Sliding vanes divide the inlet stage of an oil-sealed vacuum pump into rooms. Two work opposite each other in one rotor, which turns at 1,400 rpm.

- Rotor slot: 6 mm wide, its floor 9 mm from the axis, in a drum 64 mm across.
- Housing: honed iron bore of 74 mm, centred 5 mm off the rotor's axis; 50 mm between end faces.
- The outer edge must stay on the bore all the way round and seal with oil.
- Two springs, 4 mm outside and 3 mm inside, push the opposite vanes apart, 10 and 40 mm from one end face. Each runs on a loose steel pin of 2.5 x 43.5 mm that both vanes must guide.
- Pressure difference: up to 0.1 MPa.
- Oil up to 80 °C, with some water vapour.
- 6,000 a year.

Centrifugal force presses the vane on the bore, so a light material means less friction and wear. Phenolic laminate gives about 9 g, and 0.009 kg x 0.025 m x (147 rad/s)² = 5 N. Steel would press nearly six times as hard. The vane is milled from plate.

Where rotor and bore almost touch, 23 mm is left between slot floor and bore. A height of 22.5 mm fits there. On the far side the vane stands out 10 mm and keeps 12.5 mm in its slot. Gas pressure then bends it with less than 1 MPa.

It is 5.95 mm thick, for 0.05 mm of play in the slot, and 49.94 mm long, for 0.03 mm at each end. The vane leans against the bore by up to 8.5° as it turns, so its tip is rounded to 3 mm radius and always touches along a line.

Two holes in the back, 2.7 mm wide and 8 mm deep, guide the pins. They are narrower than the springs, which therefore rest on the vane itself.

The part in OpenSCAD (millimetres):

```openscad
// First vane.

$fn = 96;

ROTOR_D = 64;
PLAY = 0.03;
FIRST_L = 50;
SLOT_W = 6;
VANE_H = 22.5;
PIN_D = 2.5;
PIN_DEEP = 8;
SPRING_SPAN = 30;
VANE_PLAY = 0.05;  // in the slot; a vane is as long as its drum
VANE_T = SLOT_W - VANE_PLAY;
PIN_HOLE = PIN_D + 0.2;
eps = 0.01;

module bore(d, depth) {
    translate([0, 0, -depth])
        cylinder(d = d, h = depth + eps);
}

module slot_overall(width, height) {
    hull()
        for (side = [-1, 1])
            translate([side * (width - height) / 2, 0])
                circle(d = height);
}

function spring_places(length) =
    [for (side = [-1, 1]) (length + side * SPRING_SPAN) / 2];

length = FIRST_L;

difference() {
    translate([0, 0, PLAY])
        linear_extrude(length - 2 * PLAY)
            intersection() {
                slot_overall(2 * VANE_H, SLOT_W);
                translate([0, -VANE_T / 2])
                    square([ROTOR_D, VANE_T]);
            }
    for (z = spring_places(length))
        translate([0, 0, z])
            rotate([0, -90, 0])
                bore(PIN_HOLE, PIN_DEEP);
}
```
